This is the end wall of a dust-tight battery box under a rail robot. It closes a folded stainless channel, 380 wide and 255 high outside, with 3.42 mm walls and 6.8 mm outer radii at the bottom, and a top plate between its sides. From the middle of the wall, x to the right and z up, cables enter through M16 glands at (125, 91.5), (165, 91.5), (165, 38.5) and (−145, 91.5). M20 fittings sit at (100, 40.5), (95, −5.5), (38, −8.5), (−70, 70.5) and (−100, −46.5); they are switch, sockets, plug and vent, each with a locknut inside. The vent opens at 0.02 MPa, and the wall must stand that. Outside it's wet and full of coal dust, and people handle the fittings. Forty a year.

Pressure sets the thickness. At 0.02 MPa a plate held at its edges sees about 0.45 × 0.02 × 255²/t². With 3.42 mm sheet that is 50 MPa, well under the 210 MPa at which 304 yields. In 1.52 mm it would be about 250 MPa, and the wall would stay bulged. The same gauge as the channel also welds evenly all round.

The plate covers the channel's whole end, 380 × 255 mm. Its bottom corners are rounded to 6.8 mm like the folds, so the weld follows one continuous edge.

The glands' holes are 16.3 mm and the fittings' 20.3 mm, plain and laser-cut; the locknuts make threads in the sheet needless. The outer edges are broken by 0.4 mm for the hands that work there. Stainless needs only passivating after welding.

The model, in build123d:

```python
"""Box front, drawn lying flat and seen from outside: x is the brief's x, y is its z, and the outer face is on top."""

from build123d import *

X, Y, Z = Vector(1, 0, 0), Vector(0, 1, 0), Vector(0, 0, 1)
BREAK = 0.4  # chamfer on the cut edges that a hand meets
WALL = 3.42
PLATE_OUT = 135
HANGER_Z = -126
SOCKETS = {  # keyed sockets and terminals on each unit: place, way out and diameter
    "Wireless bridge": {"controller": ((-30, 20, 28), Z, 9), "head": ((0, 20, 28), Z, 9), "camera": ((0, -20, 28), Z, 9), "antenna": ((30, 20, 28), Z, 7)},
    "Smoke sensor": {"bus": ((0, 0, 36), Z, 8)}, "Sound module": {"bus": ((0, 0, 36), Z, 8)},
    "Servo driver": {"motor": ((-59, -22, 16), -X, 14), "plus": ((-59, 14, 16), -X, 10), "minus": ((-59, 28, 16), -X, 10), "in": ((59, 20, 16), X, 9), "out": ((59, -20, 16), X, 9),
                     "brake": ((59, 9, 16), X, 7)},
    "Contactor": {"in": ((-12, 0, 56), Z, 10), "front": ((12, -7, 56), Z, 10), "rear": ((12, 7, 56), Z, 10), "coil": ((-12, 14, 56), Z, 7),
                  "chopper": ((0, -16, 56), Z, 7)},
    "Brake chopper": {"plus": ((-30, 0, 40), Z, 8), "minus": ((30, 0, 40), Z, 8), "resistor": ((0, -15, 40), Z, 11), "fault": ((-15, 20, 40), Z, 7)},
    "Brake resistor": {"lead": ((-25, 40, 10), Y, 11)},
    "Main fuse": {"in": ((-15, 0, 26), Z, 10), "out": ((15, 0, 26), Z, 10)},
    "Battery": {"plus": ((-140, -60, 50), -X, 12), "front": ((-140, -40, 90), -X, 12), "rear": ((140, -40, 90), X, 12), "charge": ((140, -60, 50), X, 12), "board": ((-140, 55, 90), -X, 10),
                "chopper": ((140, -60, 70), X, 10), "data": ((140, 45, 90), X, 9)}}
BOX_W = 380
BOX_H = 255
BOX_Z = HANGER_Z - BOX_H / 2
MOTOR_GLANDS, SIGNAL_GLAND = ((125, -162), (165, -162)), (165, -215)
RESISTOR_GLAND = (-PLATE_OUT - SOCKETS["Brake resistor"]["lead"][0][2], -162)  # the brake resistor lies in the open air, on the trolley's far side plate
BOX_GLANDS = (*MOTOR_GLANDS, SIGNAL_GLAND, RESISTOR_GLAND)
BOX_FITTINGS = {"Stopping plug": (100, -213), "Charging socket": (95, -259), "Main switch": (38, -262),
                "Release socket": (-70, -183), "Relief vent": (-100, -300)}

with BuildPart() as front:
    with BuildSketch() as outline:
        Rectangle(BOX_W, BOX_H)
        fillet(outline.vertices().group_by(Axis.Y)[0], 2 * WALL)
    extrude(amount=WALL)
    chamfer(front.edges().group_by(Axis.Z)[-1], BREAK)
    for d, spots in ((16.3, BOX_GLANDS), (20.3, BOX_FITTINGS.values())):
        with Locations(*[(x, z - BOX_Z) for x, z in spots]):
            Hole(d / 2)

result = front.part
```
